- Job: close the right end of a milled carriage slide, and give the end buffer a face to strike.
- Datum: beam's back face and mid-height; positions as (depth, height) in mm.
- The slide's end reaches from depth 120 to 172 and height -90 to 84.5. Below height 74.1 it is partly hollow; above, solid.
- A carriage plate lies on the slide's face at depth 172, from height -84.5 to 84.5, and reaches 4 mm past the slide's end. It stays on when the cover comes off.
- Two M4 threads at (161, -58) and (161, 72).
- A guide rail passes through: heights -74.5 to -5.5, its top at depth 134.
- The belt's end leaves the slide here, with its back at depth 119.
- A grease nipple, 3 mm tall, sits at (161, -40) and must be reached with the cover on.
- Buffer: 16 mm across at (130, 79), pressing with about 5 kN when fully squeezed.
- Removed whenever the belt is tensioned. No part of its fixing may stand proud.
- 150 a year.

This is a flat piece with one real load, the buffer. The slide's solid rim stands behind most of the buffer's face, so the plate is pressed between the two and hardly bends.

I cut it by laser from 4 mm 6061, countersink the two screw holes and anodise it. The 4 mm sinks the two M4 countersunk heads fully, and is deeper than the 3 mm nipple, so nothing projects toward the housing.

The outline repeats the slide's end, 52 x 174.5 mm, except at depth 172, where the carriage plate reaches over the cover's edge. An edge at that depth has no play: cut a tenth too wide, the cover jams against the plate or holds it off the slide. So this edge stands 0.5 mm back, at depth 171.5, which leaves the cover 51.5 mm wide. Its inner edge at depth 120 clears the belt by 1 mm. The notch for the rail keeps 1 mm at the rail's top and on both flanks, enough to miss the rail yet hold back chips.

An 11 mm hole in front of the nipple lets the grease gun in. Two screws are all a fitter removes to reach the belt's tension screws.

The part in CadQuery (millimetres):

```python
"""Right end cover. x is minus the depth, y is the height; z = 0 lies on the slide's end, and z = 4 faces the buffer."""

import cadquery as cq

CLEARANCE = {3: 3.4, 4: 4.5, 5: 5.5, 6: 6.6, 8: 9, 10: 11}
COUNTERSINK = 2.24
NIPPLE_ACCESS = 11
BEAM_TOP = 84.5
Y_GUIDE_RAIL_WIDTH, Y_GUIDE_RAIL_HEIGHT = 69, 19
Y_GUIDE_WIDTH, Y_GUIDE_HEIGHT = 100, 35
RAIL_SEAT = -115
RAIL_Z = -40
SLIDE_TOP = BEAM_TOP
SLIDE_BACK = -120
SLIDE_FACE = -172
END_COVER = 4
PLATE_PLAY = 0.5  # between the cover's edge and the carriage plate that reaches over it
SLIDE_FLOOR, SLIDE_BOTTOM = RAIL_SEAT - Y_GUIDE_HEIGHT, RAIL_Z - Y_GUIDE_WIDTH / 2
END_COVER_SCREWS = [(-161, -58), (-161, 72)]


def patch(us, vs, radius):
    """A plate of the cover's thickness with rounded corners."""
    return (
        cq.Workplane("XY")
        .center(sum(us) / 2, sum(vs) / 2)
        .rect(abs(us[1] - us[0]), abs(vs[1] - vs[0]))
        .extrude(END_COVER)
        .edges("|Z")
        .fillet(radius)
    )


SLIDE_THICK = SLIDE_FLOOR - SLIDE_FACE
Y_GREASE = (SLIDE_FACE + SLIDE_THICK / 2, RAIL_Z)

notch = Y_GUIDE_RAIL_WIDTH / 2 + 1

result = (
    patch((SLIDE_FACE + PLATE_PLAY, SLIDE_BACK), (SLIDE_BOTTOM, SLIDE_TOP), 1)
    .cut(patch((RAIL_SEAT - Y_GUIDE_RAIL_HEIGHT - 1, 0), (RAIL_Z - notch, RAIL_Z + notch), 1))
    .faces(">Z")
    .workplane(origin=(0, 0, END_COVER))
    .pushPoints([Y_GREASE])
    .hole(NIPPLE_ACCESS)
    .faces(">Z")
    .workplane(origin=(0, 0, END_COVER))
    .pushPoints(END_COVER_SCREWS)
    .cskHole(CLEARANCE[4], COUNTERSINK * 4, 90)
)
```
